The lid of a slide-in server power supply forms its top, left side and rear air inlet, lets 4.9 l/s in above a circuit board whose top is at z 9.6, and holds one end of the handle (44 N forward, screwed from the left at y -4, z 19.25). From the case's lower left front corner (x right, y back, z up, mm) the outside is 86.4 x 190.5 x 38.5; a 40 mm fan fills x 4.4 to 44.4, y 1 to 29 and rises to z 41; right of x 54.3 the front panel stands back to y 6.3 and carries the mains inlet, whose 24 x 31 flange is centred at x 66.9, z 19.25 and stands 4.6 forward of the panel; M3 screws enter threads below at x, y 48.7, 4.9; 81.3, 11.2; 81.3, 88; 81.3, 185, and on the left at y 60 and 178, z 4.6. The server's bay rubs close past top and side, and its 3 mm wide boss enters the rear edge at x 51.4, 8 mm far and 2.5 deep; two 4.6 wide earthing springs clip in at x 15 and 33, y 41; 200,000 a year.

Top, left skirt and rear grille are one stamping in 0.8 mm galvanised DX51D, from a progressive die, so there are no joints between them to seal or earth.

The fan is taller than the case, so the top is cut away 41 mm wide and 30 mm back. A 33 mm wide ramp rises at 45° behind it, to keep the fan's top edge from catching. It ends at z 41.3, 0.2 mm above that edge and 0.3 mm behind the fan. That takes a RAMP_H of 2.5 mm: with 2 mm the ramp would end at z 40.8, 0.3 mm below the edge, which could still catch.

The grille has ten windows of 13.2 x 9.8 mm: 12.9 cm², 56% of its face, for 3.8 m/s. The boss's notch is 3.6 mm at its neck, 8.5 long and 2.7 deep, and leaves a 1.9 mm rail above the windows.

The screw holes in top and side are countersunk, because heads would scrape the bay. A tongue 8.4 mm high runs forward from the skirt for the handle; at its screw hole about 2.8 mm² of steel remains, which 44 N loads to 16 MPa. Two pairs of slots, 5.2 x 1.4 mm, leave webs that the springs hook round.

The part in FreeCAD (millimetres):

```python
"""Cover."""

import FreeCAD as App
import Part
from FreeCAD import Vector
from math import cos, tan

W, L, H = 86.4, 190.5, 38.5
T, R = 0.8, 0.8  # sheet, inner bend radius
PLATE_T = 1  # the front plate is thicker, for it carries the handle
BEND = R + T
RELIEF, RELIEF_PAST = 0.8, 0.5  # slit beside a flange, and its reach past the bend
MID = H / 2
ROOF = H - T
STEP_X, STEP_Y = 54.3, 6.3  # the inlet's panel stands back from the fan plate
EDGE_Y = PLATE_T + 0.2  # front edge of floor and cover
SINK_D, SINK_HOLE = 5.6, 4.4  # countersinks
TAB_X = 81.3
LAMP_SCREW, INLET_SCREW = (48.7, 4.9), (TAB_X, 11.2)
WALL_SCREWS = [(TAB_X, 88), (TAB_X, 185)]
COVER_SCREWS = [LAMP_SCREW, INLET_SCREW, *WALL_SCREWS]
SIDE_SCREWS = [(60, 4.6), (178, 4.6)]  # y, z on the left wall
KEY_X, KEY_MOUTH, KEY_NECK, KEY_DEPTH, KEY_Z = 51.4, 5.8, 3.6, 8.5, 35.8  # keyhole notch for the bay's mushroom boss
GRILLE_Z, WINDOW, WINDOW_PITCH, WINDOW_Z = 11, (13.2, 9.8), (16.4, 11.2), 23.4  # the slot's grille: two rows of five windows
BROW_X, BROW_Z = 55.6, 32.6  # the cover's lip over the inlet
RAMP_W, RAMP_H = 33, 2.5  # guards the fan's top edge, and ends 0.2 above it
FAN = 40
FAN_DEPTH = 28
FAN_X = 24.4
FAN_ROOM = FAN + 1
BLOCK = (3.2, 7.7, 11.6)
TONGUE_H = 8.4
HANDLE_SCREW_Y = -4
INLET_X = 66.9
INLET_FLANGE = (24, 31, 4.6)
CLIPS_X = (15, 33)
CLIP_Y = 41
CLIP_SPAN = 8.6
CLIP_SLOT = (5.2, 1.4)


def around(centre, size):
    """The two ends of a size about its centre."""
    return centre - size / 2, centre + size / 2


def block(x, y, z):
    return Part.makeBox(x[1] - x[0], y[1] - y[0], z[1] - z[0], Vector(x[0], y[0], z[0]))


def rounded(solid, way, radius):
    """The solid with a fillet on each edge that runs along way."""
    edges = [e for e in solid.Edges if abs(e.tangentAt(e.FirstParameter).dot(way)) > 0.99]
    return solid.makeFillet(radius, edges)


def strip(points, width, t=T, r=R):
    """Sheet with one bend along a middle line, extruded by the vector width."""
    first, corner, last = [Vector(*p) for p in points]
    way_in, way_out = (corner - first).normalize(), (last - corner).normalize()
    half_turn = way_in.getAngle(way_out) / 2
    reach = (r + t / 2) * tan(half_turn)
    start, end = corner - way_in * reach, corner + way_out * reach
    inward = (way_out - way_in).normalize()
    centre = corner + inward * ((r + t / 2) / cos(half_turn))
    aside_in = (start - centre).normalize() * (t / 2)
    aside_out = (end - centre).normalize() * (t / 2)
    a, b, c, d = first + aside_in, start + aside_in, end + aside_out, last + aside_out
    e, f, g, h = last - aside_out, end - aside_out, start - aside_in, first - aside_in
    outline = [
        Part.LineSegment(a, b),
        Part.Arc(b, centre - inward * (r + t), c),
        Part.LineSegment(c, d),
        Part.LineSegment(d, e),
        Part.LineSegment(e, f),
        Part.Arc(f, centre - inward * r, g),
        Part.LineSegment(g, h),
        Part.LineSegment(h, a),
    ]
    return Part.Face(Part.Wire([s.toShape() for s in outline])).extrude(width)


def countersink(at, way):
    """Tool for a 90 degree countersunk hole from the sheet's outer side."""
    cone = Part.makeCone(SINK_D / 2, SINK_HOLE / 2, (SINK_D - SINK_HOLE) / 2, at, way)
    return cone.fuse(Part.makeCylinder(SINK_HOLE / 2, 2 * T, at, way))


right, mid = W - 0.6, H - T / 2
fan_back, brow_y = PLATE_T + FAN_DEPTH + 1, STEP_Y - T / 2
ramp_y = fan_back + RAMP_H

cover = strip(
    [(T / 2, EDGE_Y, 0.3), (T / 2, EDGE_Y, mid), (right, EDGE_Y, mid)],
    Vector(0, L - BEND - RELIEF_PAST - EDGE_Y, 0),
)
cover = cover.fuse(block((0, T), (L - 4, L), (0.3, H - BEND - RELIEF_PAST)))

# tongue for the handle
tongue = block((0, T), (-BLOCK[1], 2), around(MID, TONGUE_H))
tongue = tongue.makeFillet(0.8, [e for e in tongue.Edges if e.BoundBox.YMax < 0 and e.BoundBox.XLength > T / 2])
cover = cover.fuse(tongue)

cover = cover.cut(block(around(FAN_X, FAN_ROOM), (0, fan_back), (ROOF, H)))
cover = cover.cut(block(around(FAN_X, RAMP_W + 2 * RELIEF), (0, ramp_y + 1), (ROOF, H)))
ramp_x = FAN_X - RAMP_W / 2
cover = cover.fuse(
    strip(
        [(ramp_x, ramp_y + 2, mid), (ramp_x, ramp_y, mid), (ramp_x, fan_back - 0.4, mid + RAMP_H + 0.4)],
        Vector(RAMP_W, 0, 0),
    )
)

cover = cover.cut(block((STEP_X - 0.3, W), (0, STEP_Y + R + RELIEF_PAST), (ROOF, H)))
cover = cover.fuse(
    strip(
        [(BROW_X, STEP_Y + 3, mid), (BROW_X, brow_y, mid), (BROW_X, brow_y, BROW_Z)],
        Vector(W - T - 0.1 - BROW_X, 0, 0),
    )
)

# the lip runs round the inlet's flange
flange = block(around(INLET_X, INLET_FLANGE[0] + 0.4), (STEP_Y - T, STEP_Y), around(MID, INLET_FLANGE[1] + 0.4))
flange = rounded(flange, Vector(0, 1, 0), 1.6)
corner = Part.makePolygon(
    [
        Vector(BROW_X, STEP_Y, BROW_Z),
        Vector(BROW_X + 4, STEP_Y, BROW_Z),
        Vector(BROW_X, STEP_Y, BROW_Z + 4),
        Vector(BROW_X, STEP_Y, BROW_Z),
    ]
)
corner = Part.Face(corner).extrude(Vector(0, -T, 0))
cover = cover.cut(flange).cut(corner)

grille = (BEND + RELIEF_PAST, W - T - 0.2)
cover = cover.fuse(
    strip(
        [(grille[0], L - 4, mid), (grille[0], L - T / 2, mid), (grille[0], L - T / 2, GRILLE_Z)],
        Vector(grille[1] - grille[0], 0, 0),
    )
)
for i in (-2, -1, 0, 1, 2):
    for k in (-0.5, 0.5):
        window = block(
            around(sum(grille) / 2 + i * WINDOW_PITCH[0], WINDOW[0]),
            (L - T, L),
            around(WINDOW_Z + k * WINDOW_PITCH[1], WINDOW[1]),
        )
        cover = cover.cut(rounded(window, Vector(0, 1, 0), 0.6))

# keyhole notch
side = [(KEY_MOUTH / 2, 1), (KEY_MOUTH / 2, -2.4), (KEY_NECK / 2, -3.8), (KEY_NECK / 2, -5.6), (KEY_MOUTH / 2, -6.7), (KEY_MOUTH / 2, -KEY_DEPTH)]
key = [Vector(KEY_X + x, L + y, H) for x, y in [(-x, y) for x, y in side] + side[::-1]]
key = Part.Face(Part.makePolygon(key + key[:1])).extrude(Vector(0, 0, KEY_Z - H))
cover = cover.cut(rounded(key, Vector(0, 0, 1), 0.6))

for x in CLIPS_X:
    for k in (-1, 1):
        y = CLIP_Y + k * (CLIP_SPAN + CLIP_SLOT[1]) / 2
        clip = block(around(x, CLIP_SLOT[0]), around(y, CLIP_SLOT[1]), (ROOF, H))
        cover = cover.cut(rounded(clip, Vector(0, 0, 1), 0.4))

# countersinks in the roof, then in the left wall
for x, y in COVER_SCREWS:
    cover = cover.cut(countersink(Vector(x, y, H), Vector(0, 0, -1)))
for y, z in (*SIDE_SCREWS, (HANDLE_SCREW_Y, MID)):
    cover = cover.cut(countersink(Vector(0, y, z), Vector(1, 0, 0)))

result = cover.removeSplitter()
Part.show(result)
```
